- In a robot's rolling elbow, two pairs of nylon cheeks with tracks of 34.98 mm radius roll on each other. This part keeps their centres 70 mm apart and turns through 68° as the arm folds through 136°.
- It turns on two axles of 7.99 mm, one in each centre.
- It runs in the middle, between bosses 5.6 mm apart. The cheeks themselves are 15 mm apart, and the hand's leads, up to 4 mm thick, pass on both sides.
- Cords press the cheeks together, and the tracks take that. Pulling apart, on Earth, is the hanging forearm with 1 kg in its hand: 28 N.
- Slow swinging motion, no lubrication in the cabin.
- 8 a year.

Distance matters here, not strength: 28 N is next to nothing for any metal strip. So the link is a flat piece of 5 mm 6061-T6, cut by laser, and the care goes into its two holes. They are reamed in one jig, 70 mm apart, so all links are alike. The tracks add up to 69.96 mm and are free to roll.

Dry running calls for PTFE-lined bushes, 8 × 10 × 5 mm, pressed into bores with a small lead-in. These are 10 H7, 10.000 to 10.015 mm, measured after anodising. A bush's wall is up to 1.005 mm thick, so in a bore of 9.98 mm the hole in it could close to 7.97 mm, 0.02 mm less than the axle; in 10 H7 it comes out at 7.990 mm or more. At the tightest that still leaves an axle of 7.99 mm no play, so the axles' designer is asked to make the link's two to 8 f7, 7.972 to 7.987 mm, and to mark them: others of 7.99 mm serve the elbow as fitted bolts, and keep their size.

At 5 mm the link has 0.3 mm of play to the boss on each side, and 5 mm stays free beside it for the leads.

The eyes are 24 mm across, which leaves 7 mm of metal round each bush, and the strip between them is 16 mm wide. It is tumbled and anodised black.

The model, in build123d:

```python
"""Elbow link."""

import math
from functools import cache
from build123d import *

ROLL_R = 35
LINK_T = 5
LINK_R = 12
LINK_WAIST = 16
LINK_BUSH = (8.03, 10)  # ISO 3547 wrapped bush
LINK_BORE = LINK_BUSH[1]  # H7, measured after anodising


def oblong(w, h, u=0, v=0):
    return [(u - w / 2, v - h / 2), (u + w / 2, v - h / 2), (u + w / 2, v + h / 2), (u - w / 2, v + h / 2)]


def link_outline():
    """The flanks between the two eyes, anticlockwise."""
    leave = math.sqrt(LINK_R ** 2 - (LINK_WAIST / 2) ** 2)
    return oblong(LINK_WAIST, 2 * (ROLL_R - leave), 0, ROLL_R)


@cache
def make_elbow_link():
    with BuildPart() as part:
        with BuildSketch():
            Polygon(*link_outline(), align=None)
            with Locations((0, 0), (0, 2 * ROLL_R)):
                Circle(LINK_R)
        extrude(amount=LINK_T)
        with Locations((0, 0, LINK_T), (0, 2 * ROLL_R, LINK_T)):
            CounterSinkHole(LINK_BORE / 2, LINK_BORE / 2 + 0.3, LINK_T, 90)
    return part.part


result = make_elbow_link()
```
